Frame of a hand-held arthroscope sheath, 1,500 a year. Distances run towards the tip from the scope's gauge plane.

- Scope: 1:6 cone, 7.4 mm at 0; 6 mm nose ending at 18, to be sealed; 4 mm shaft. Opposite lugs 3.9 and 2.9 mm wide, 10.2 mm across, reach 1.55.
- Lock ring: 11.5 mm bore up to 10, widening to 14.5 mm at 12.5, ring's end at 14 (all before it climbs); two opposite 2 mm pins ending 4.65 mm from the axis. In 60°, clockwise seen from behind, they climb from 4.5 to 5.4. One starts 90° from the wide lug and turns towards it; with the other removed, the ring pulls off backwards. It must hold any setting.
- Swivelling collar: 11 mm bore, 13.85 mm long, starting at 40. It delivers saline at mid-length, at any angle; pass 6 mm² to the bore.
- Collar nut: M10 × 0.75, 4 mm high.
- Tube: 5.8 × 5.1 mm, inner end at 64, tip at 194, loaded there with 20 N sideways.
- Steam at 134 °C.

Nearly every interface is round and on one axis, so I turn the body from 304 bar, then mill the slots and grind the cone.

The collar runs on a 10.94 mm core. A 3.6 mm wide chamber at its middle passes saline at every angle, with an O-ring groove on each side. Two 3 mm cross holes enter the bore; a single one would open only 5.2 mm² beside the scope's shaft. The section through them is the weakest: 20 N × 147 mm gives about 118 MPa, which annealed 304 carries.

Each ring pin gets a sloping slot, 2.1 mm wide, milled as two straight halves. The ends of the removable pin's slot are the stops; an open channel lets the other pin out. Keyways 4 and 3 mm wide take the lugs. Grooves inside the socket and under the ring hold a seal for the nose and a drag O-ring.

The tube's seat is 5.9 mm across and 8 mm deep, leaving 0.05 mm a side for silver braze.

The part in CadQuery (millimetres):

```python
"""Body. Z runs towards the tip; the scope's gauge plane is at z = 3 (SOCKET_LOW)."""

from math import asin, atan, degrees, radians, sin
import cadquery as cq

SOCKET_TOP = 20
NECK_LOW = 23.3
NECK_TOP = 39
FLANGE_LOW = 41.8
CORE_LOW = 43
CORE_TOP = 57
BOSS_TOP = 75
DUCT_Z = (CORE_LOW + CORE_TOP) / 2
EDGE = 0.2  # broken edges
BORE_D = 5.1
TUBE_SEAT, TUBE_SEAT_D = 8, 5.9  # filled with silver braze from floor to mouth
GROOVE_W = 2
SEAL_D = 8.35
SEAL_ZS = (DUCT_Z - 3.8, DUCT_Z + 3.8)
DRAG_D = 9.1
DRAG_Z = 11.5
SOCKET_SEAL_D = 8.5
SOCKET_SEAL_Z = 16
NOSE_D = 6
NOSE_Z = 21
CONE_D, TAPER = 7.4, 1 / 6  # at the socket's mouth
KEYWAYS, KEYWAY_H = ((90, 4), (270, 3)), 2  # angle from where the pin that stays in the ring starts, and width, for the lugs
COLLAR_D = 13.8
COLLAR_BORE = 11
DUCT_D = 3
NUT_THREAD = 10
NUT_THREAD_L = 3.9
NUT_RELIEF = 1.2
SOCKET_D, NECK_D, NECK_R, BOSS_D = 13.5, 8, 3, 8.4
CORE_D, CHAMBER_W = COLLAR_BORE - 0.06, 3.6
JOURNAL_D, JOURNAL_TOP = 11.4, 16  # under the ring
SOCKET_LOW, SOCKET_BORE, SOCKET_FLOOR = 3, NOSE_D + 0.1, NOSE_Z + 0.5
CONE_END = SOCKET_LOW + (CONE_D - SOCKET_BORE) / TAPER
RING_D = 18.5
LOCK_TURN, LOCK_CLIMB = 60, 0.9  # the ring climbs as it turns and draws the scope into its cone
PIN_Z = 7.5
SPOT_X = 9.1
DOG_D, DOG_END = 2, 4.45
SLOT_W, SLOT_FLOOR, SLOT_END_PLAY = DOG_D + 0.1, 4.2, 0.02
SLOT_HALVES = [(way * LOCK_TURN / 4, PIN_Z + LOCK_CLIMB * (2 + way) / 4) for way in (-1, 1)]  # angle and height
SLOT_SLOPE = degrees(atan(LOCK_CLIMB / 2 / (JOURNAL_D / 2 + SPOT_X - DOG_END) / sin(radians(LOCK_TURN / 4))))
SLOT_L = JOURNAL_D * sin(radians(LOCK_TURN / 4) + asin(DOG_D / JOURNAL_D)) + 2 * SLOT_END_PLAY
EXIT_W, EXIT_FLOOR, EXIT_R = 2.6, 4.4, 1.05  # lets the pin that stays in the ring out: with the other removed, the ring pulls off
SOCKET_OUTLINE = [(JOURNAL_D / 2 - 0.4, SOCKET_LOW), (JOURNAL_D / 2, SOCKET_LOW + 0.4), (JOURNAL_D / 2, JOURNAL_TOP),
                  (SOCKET_D / 2, JOURNAL_TOP), (SOCKET_D / 2, SOCKET_TOP)]
NECK_OUTLINE = [(NECK_D / 2, NECK_LOW, NECK_R), (NECK_D / 2, NECK_TOP, NECK_R), (COLLAR_D / 2, FLANGE_LOW)]
CORE_OUTLINE = [(COLLAR_D / 2, CORE_LOW - EDGE), (COLLAR_D / 2 - EDGE, CORE_LOW), (CORE_D / 2, CORE_LOW), (CORE_D / 2, CORE_TOP),
                (NUT_THREAD / 2, CORE_TOP), (NUT_THREAD / 2, CORE_TOP + NUT_THREAD_L - 0.5), (NUT_THREAD / 2 - 0.5, CORE_TOP + NUT_THREAD_L),
                (BOSS_D / 2, CORE_TOP + NUT_THREAD_L), (BOSS_D / 2, BOSS_TOP, 0.5), (BOSS_D / 2 - 0.7, BOSS_TOP)]
SOCKET_INSIDE = [(CONE_D / 2 + EDGE, SOCKET_LOW), (CONE_D / 2 - TAPER * EDGE, SOCKET_LOW + 2 * EDGE), (SOCKET_BORE / 2, CONE_END),
                 (SOCKET_BORE / 2, SOCKET_FLOOR), (BORE_D / 2, SOCKET_FLOOR + 0.8)]
CORE_GROOVES = [*((SEAL_D, z, GROOVE_W) for z in SEAL_ZS), (SEAL_D, DUCT_Z, CHAMBER_W), (NUT_THREAD - 1, CORE_TOP + NUT_RELIEF / 2, NUT_RELIEF)]


def section(*corners):
    """A closed outline through the corners, rounded where a corner has a radius."""
    points = [c[:2] for c in corners]
    outline = cq.Sketch().polygon([*points, points[0]])
    for u, v, radius in (c for c in corners if len(c) == 3):
        outline = outline.vertices(cq.selectors.NearestToPointSelector((u, v, 0))).fillet(radius).reset()
    return outline


def band(inner_d, outer_d, z, width):
    """A groove or sleeve, centred at height z."""
    return cq.Workplane("XY", origin=(0, 0, z - width / 2)).circle(outer_d / 2).circle(inner_d / 2).extrude(width)


seat = [(TUBE_SEAT_D / 2, BOSS_TOP), (TUBE_SEAT_D / 2, BOSS_TOP - TUBE_SEAT), (BORE_D / 2, BOSS_TOP - TUBE_SEAT)]
outline = section(*SOCKET_OUTLINE, *NECK_OUTLINE, *CORE_OUTLINE, *seat, *SOCKET_INSIDE[::-1])
body = cq.Workplane("XZ").placeSketch(outline).revolve(360, (0, 0, 0), (0, 1, 0))

for d, z, width in (*CORE_GROOVES, (DRAG_D, DRAG_Z, GROOVE_W)):
    body = body.cut(band(d, RING_D, z, width))
body = body.cut(band(BORE_D, SOCKET_SEAL_D, SOCKET_SEAL_Z, GROOVE_W))

duct = cq.Workplane("YZ", origin=(0, 0, DUCT_Z)).circle(DUCT_D / 2).extrude(COLLAR_D / 2, both=True)
body = body.cut(duct)

for angle, z in SLOT_HALVES:
    slot = (
        cq.Workplane("YZ", origin=(SLOT_FLOOR, 0, z))
        .slot2D(SLOT_L, SLOT_W, SLOT_SLOPE)
        .extrude(SOCKET_D / 2)
    )
    for side in (0, 180):
        body = body.cut(slot.rotate((0, 0, 0), (0, 0, 1), side + angle))

way_out = (
    cq.Workplane("XY", origin=(EXIT_FLOOR, 0, SOCKET_LOW))
    .box(SOCKET_D, EXIT_W, PIN_Z - SOCKET_LOW + SLOT_W / 2, centered=(False, True, False))
    .edges("|Z")
    .fillet(EXIT_R)
    .rotate((0, 0, 0), (0, 0, 1), -LOCK_TURN / 2)
)
body = body.cut(way_out)

for angle, width in KEYWAYS:
    keyway = (
        cq.Workplane("XY", origin=(0, 0, SOCKET_LOW))
        .box(SOCKET_D, width, KEYWAY_H, centered=(False, True, False))
        .rotate((0, 0, 0), (0, 0, 1), angle - LOCK_TURN / 2)
    )
    body = body.cut(keyway)

result = body
```
